The plunger of a jack's hand pump runs in this part, which also clamps the valve insert beneath it. Take its lower end as datum. That end presses on a copper ring, 14.2 × 18 mm, and stops an inlet ball that rises 3.75 mm off centre; oil passes through the middle. It screws into an M22 × 1.5 thread in a boss whose face is at 11.5 mm. The plunger is 9.96 mm in diameter and 48.5 mm from its foot to the underside of its eye. A chamfer 1.5 mm high narrows its foot to 8.46 mm. It carries an O-ring 10.5 mm across when free, and strokes 18 mm. This part must stop it at the bottom before the eye touches. Pressure is 69 MPa, up to 76 MPa at overload. The upper part stands in rain and dirt. 50,000 a year.

It needs a thread, a smooth bore and something for a spanner, so I turn it from 22 mm hexagon bar in C45 and leave the flats as drawn. Only the outside is painted.

At the thread's root, about 20.1 mm, the hoop stress round the 10 mm bore is 69.3 × 504 / 304 = 115 MPa, low enough to leave the steel unhardened.

A 3 mm floor with a 4 mm port stops the plunger and leaves a flat end for the ball to meet. The total length is 50.5 mm, which puts the top 1 mm below the eye when the plunger bottoms. At the top of the stroke the plunger still reaches about 26 mm into the full bore, not counting its chamfer.

The reamed size stops 1 mm above the floor, so the reamer need not reach the corner. The mouth flares to 11.4 mm, wide enough to lead the O-ring in without cutting it.

CAD program (CadQuery, mm):

```python
"""Pump barrel."""

import math

import cadquery as cq

BARREL_M = (22, 1.5)
PLUNGER_D, BARREL_AF, BARREL_TOP, HEX_Z = 10, 22, 84, 49
BARREL_Z, BARREL_FLOOR, BARREL_PORT = 33.5, 3, 4


def section(*points):
    """Half the section of a round piece, from (diameter, z) points."""
    return cq.Workplane("XZ").polyline([(d / 2, z) for d, z in points]).close()


d, length, foot = BARREL_M[0], BARREL_TOP - BARREL_Z, HEX_Z - BARREL_Z
outside = section(
    (0, 0), (d - 3, 0), (d - 0.1, 1.5), (d - 0.1, foot), (d + 4, foot + 5),
    (d + 4, length - 1.5), (d - 1, length), (0, length),
).revolve(360, (0, 0, 0), (0, 1, 0))
bore = section(
    (0, 0), (BARREL_PORT, 0), (BARREL_PORT, BARREL_FLOOR), (PLUNGER_D - 0.2, BARREL_FLOOR),
    (PLUNGER_D - 0.2, BARREL_FLOOR + 1), (PLUNGER_D, BARREL_FLOOR + 1),
    (PLUNGER_D, length - 2), (PLUNGER_D + 1.4, length), (0, length),
).revolve(360, (0, 0, 0), (0, 1, 0))

barrel = (
    cq.Workplane("XY")
    .polygon(6, BARREL_AF / math.cos(math.pi / 6))
    .extrude(length)
    .intersect(outside)
    .cut(bore)
)

result = barrel
```
